A hand crank turns two grinding rollers, each through its own toothed belt. This pinion drives one belt.
- Belt: MXL, 2.032 mm pitch, 4.8 mm wide. The pulley on the roller has 30 teeth.
- The roller is 22.4 mm in diameter and turns a pin by friction. A 10 mm pin must turn at least once per crank turn.
- Shaft: 8 mm, with a flat 0.5 mm deep along the whole seat.
- Two pinions sit on the shaft side by side. Their belts' centre planes are 6.2 mm apart, with a 0.8 mm thick flange between them. Flanges also close both outer ends.
- Worst load: 20 N on a jammed crank at 21 mm radius, which is 0.42 N m.
- Grinding grit, coolant mist, hand speed.
- Yearly need: 1,200, two per fixture.

Twenty teeth turn a 10 mm pin 20/30 × 22.4/10 = 1.5 times per crank turn. Sixteen would still be enough for the pin, but would leave only 0.2 mm of metal between the tooth grooves and the bore. With twenty that wall is 1.5 mm.

The flange between the two pinions leaves 6.2 − 0.8 = 5.4 mm of length, so the 4.8 mm belt has 0.3 mm a side. Teeth fill all of it and there is no hub for a set screw. The bore is therefore D-shaped, 8.04 mm across, and the shaft's flat drives it. On a jammed crank half the flat, 1.9 x 5.4 mm, carries about 420 N mm / 1.3 mm = 320 N, or 31 MPa on average, which 6061-T6 bears easily.

The blank is sawn from standard toothed aluminium bar, so no teeth have to be cut. It is then turned to length, broached and anodised.

The model, in CadQuery:

```python
"""Crank pinion."""

from math import hypot, pi, radians, sqrt, tan
import cadquery as cq

PLAY = 0.04
JOURNAL_D = 8
FLAT_DEPTH = 0.5
PITCH = 2.032
PITCH_OFFSET = 0.254
GAP_W, GAP_DEPTH, GAP_FLANK, TIP_R = 0.84, 0.69, 20, 0.13  # the MXL groove
CRANK_TEETH = 20
PINION_D = CRANK_TEETH * PITCH / pi - 2 * PITCH_OFFSET
PINION_L = 5.4


def toothed_body(d, teeth, length):
    mouth = GAP_W / 2 + GAP_DEPTH * tan(radians(GAP_FLANK))
    groove = (
        cq.Workplane("XY")
        .polyline([(-GAP_DEPTH, -GAP_W / 2), (0, -mouth), (0, mouth), (-GAP_DEPTH, GAP_W / 2)])
        .close()
        .extrude(length)
        .val()
    )
    return (
        cq.Workplane("XY")
        .circle(d / 2)
        .extrude(length)
        .polarArray(d / 2, 0, 360, teeth)
        .eachpoint(lambda loc: groove.moved(loc), combine="cut")
        .edges("|Z")
        .filter(lambda e: hypot(e.Center().x, e.Center().y) > d / 2 - 0.01)
        .fillet(TIP_R)
    )


def pinion_bore(length):
    r = (JOURNAL_D + PLAY) / 2
    flat_x = FLAT_DEPTH - r
    flat_y = sqrt(r**2 - flat_x**2)
    return (
        cq.Workplane("XY")
        .moveTo(flat_x, -flat_y)
        .threePointArc((r, 0), (flat_x, flat_y))
        .close()
        .extrude(length)
    )


pinion = toothed_body(PINION_D, CRANK_TEETH, PINION_L).cut(pinion_bore(PINION_L))

result = pinion
```
